The lower plate of a robot's ultraviolet lamp cage closes a collar of four boards, each 15 mm thick, 142 mm wide and centred 142.5 mm from the axis, at 0° and every quarter turn. From each board's top edge two 6 mm dowels stand out 8.5 mm, 25 mm to either side of its middle, and pilots for 3 mm screws lie 50 mm to either side. Four posts stand on it 110 mm out, at 10° and every quarter turn. Each ends in a shoe 32 mm across, and a 10 mm rod through it clamps with 800 N. Four lamp holders sit 105 mm out, at 55° and every quarter turn; their bodies are 26 mm across and reach 12 mm down, with screws 24 mm to either side along the circle. Below, terminal covers have screws 22 mm inward and outward of each lamp. A light sensor's 10 mm stem passes at x 128, y 84. A push on the cage adds up to 171 N to a rod. Ten a year.

Plywood of 12 mm matches the holders' depth, so their bodies end level with the underside. The disc is 340 mm across and covers the collar with 4 mm to spare at the boards' corners. Each shoe sits in a recess 3 mm deep, which fixes the posts' places without measuring; 9 mm of wood remains below it. Under 971 N the shoe presses on the wood with 1.4 MPa.

Holder screws enter from above and cover screws from below, each in a pilot 8 mm deep. Together that is more than the thickness, but one pair lies along the circle and the other across it, so they never meet. Eight blind dowel holes underneath locate the collar's boards, and eight countersunk screws from above hold them and leave a flush face to wipe. The blind holes underneath are routed first, then the board is turned over.

CAD program (CadQuery, mm):

```python
"""Lamp deck."""

import math
import cadquery as cq

SIDES = (-1, 1)  # left, right
QUARTERS = (0, 90, 180, 270)


def polar(r, angle):
    return (r * math.cos(math.radians(angle)), r * math.sin(math.radians(angle)))


def spun(spots, angle):
    return [polar(math.hypot(x, y), math.degrees(math.atan2(y, x)) + angle) for x, y in spots]


CLEAR = {3: 3.4, 3.5: 4, 4: 4.5, 5: 5.5, 6: 6.6, 8: 9, 10: 10.5}
PILOT = {2.9: 2, 3: 2, 3.5: 2.5, 4: 2.8}
SMALL_PILOT_DEPTH = 8
WOOD_FIT = 0.2
LEAD_IN = 0.5
DISC_D = 340
DISC_T = 12
COLLAR_T = 15
COLLAR_FACE = 150
COLLAR_R = COLLAR_FACE - COLLAR_T / 2
COLLAR_SCREW_X = 50
DOWEL_HOLE_D = 6.1
DOWEL_X = 25
DOWEL_OUT = 8.5
COLLAR_SCREWS, DOWELS = ([spot for a in QUARTERS for spot in spun([(s * x, -COLLAR_R) for s in SIDES], a)] for x in (COLLAR_SCREW_X, DOWEL_X))
CAGE_TURN = 10
POST_CIRCLE_R = 110
LAMP_CIRCLE_R = 105
POST_ANGLES, LAMP_ANGLES = [CAGE_TURN + a for a in QUARTERS], [CAGE_TURN + 45 + a for a in QUARTERS]
POSTS, LAMPS = [polar(POST_CIRCLE_R, a) for a in POST_ANGLES], [polar(LAMP_CIRCLE_R, a) for a in LAMP_ANGLES]
SHOE_D = 32
SHOE_T = 3
HOLDER_EAR_Y = 24
HOLDER_HOLE_D = 26.5
HOLDER_SCREWS = [spot for a in LAMP_ANGLES for spot in spun([(LAMP_CIRCLE_R, s * HOLDER_EAR_Y) for s in SIDES], a)]
COVER_EAR_X = 22
COVER_SCREWS = [polar(LAMP_CIRCLE_R + s * COVER_EAR_X, a) for a in LAMP_ANGLES for s in SIDES]
SENSOR_AT = (128, 84)

# Disc, with the blind holes in its underside
deck = (
    cq.Workplane("XY")
    .circle(DISC_D / 2)
    .extrude(DISC_T)
    .pushPoints(DOWELS)
    .circle(DOWEL_HOLE_D / 2)
    .cutBlind(DOWEL_OUT + LEAD_IN)
    .pushPoints(COVER_SCREWS)
    .circle(PILOT[2.9] / 2)
    .cutBlind(SMALL_PILOT_DEPTH)
)

# Holes from the face that looks into the cage
result = (
    deck.faces(">Z")
    .workplane(origin=(0, 0, DISC_T))
    .pushPoints(POSTS)
    .hole(SHOE_D + WOOD_FIT, SHOE_T)
    .pushPoints(POSTS + [SENSOR_AT])
    .hole(CLEAR[10])
    .pushPoints(LAMPS)
    .hole(HOLDER_HOLE_D)
    .pushPoints(HOLDER_SCREWS)
    .hole(PILOT[2.9], SMALL_PILOT_DEPTH)
    .pushPoints(COLLAR_SCREWS)
    .cskHole(CLEAR[3], 2 * 3, 90)
)
```
